- Job: one of six spacers that hold a guide robot's upper deck above its chassis plate. The deck carries the whole torso.
- Lower neighbour: steel plate, 6 mm thick, with a 6.6 mm hole.
- Upper neighbour: aluminium deck, 5 mm thick, with a 6.6 mm hole in line with the lower one. At two of the six places a 2 mm strap foot lies on the deck under the same screw.
- Distance between the facing surfaces: 136 mm.
- Load on the worst pillar, when someone pushes the robot's shoulder with 100 N: 270 N in compression or 170 N in tension, with 17 N sideways.
- Dry, indoors. The deck is taken off for major repairs.
- 600 a year.

The pillar sees little force, so stiffness and an exact length matter more than strength. I take 12 mm round 6061-T6 bar, sawn, then faced to 136 mm, chamfered and tapped at both ends. It needs no other machining.

The 6.6 mm holes call for M6. Each thread is 18 mm deep. A 16 mm screw reaches 10 mm into the lower end and 9 to 11 mm into the upper one, at least one and a half diameters in aluminium.

The tapped section is the weakest. Its area is 85 mm², so 270 N gives 3 MPa. The side load bends the ends by 17 x 136 / 2 = 1,160 N mm, which over 159 mm³ is 7 MPa. Both are far below yield.

The 12 mm diameter leaves a 3 mm wall round the thread and a flat ring for the plates to sit on. Both ends have a 0.5 mm chamfer.

CAD program (FreeCAD, mm):

```python
"""Deck pillar."""

import FreeCAD as App
import Part
from FreeCAD import Vector

CHASSIS_Z = 80
CHASSIS_T = 6
DECK_Z = 222

CHASSIS_TOP = CHASSIS_Z + CHASSIS_T
diameter = 12
length = DECK_Z - CHASSIS_TOP
thread = 6
edge = 0.5

depth = min(2.5 * thread + 3, length / 2)
rod = Part.makeCylinder(diameter / 2, length)
rod = rod.makeChamfer(edge, [e for e in rod.Edges if isinstance(e.Curve, Part.Circle)])
rod = rod.cut([
    Part.makeCylinder(thread / 2, depth),
    Part.makeCylinder(thread / 2, depth, Vector(0, 0, length - depth)),
])

result = rod
Part.show(result)
```
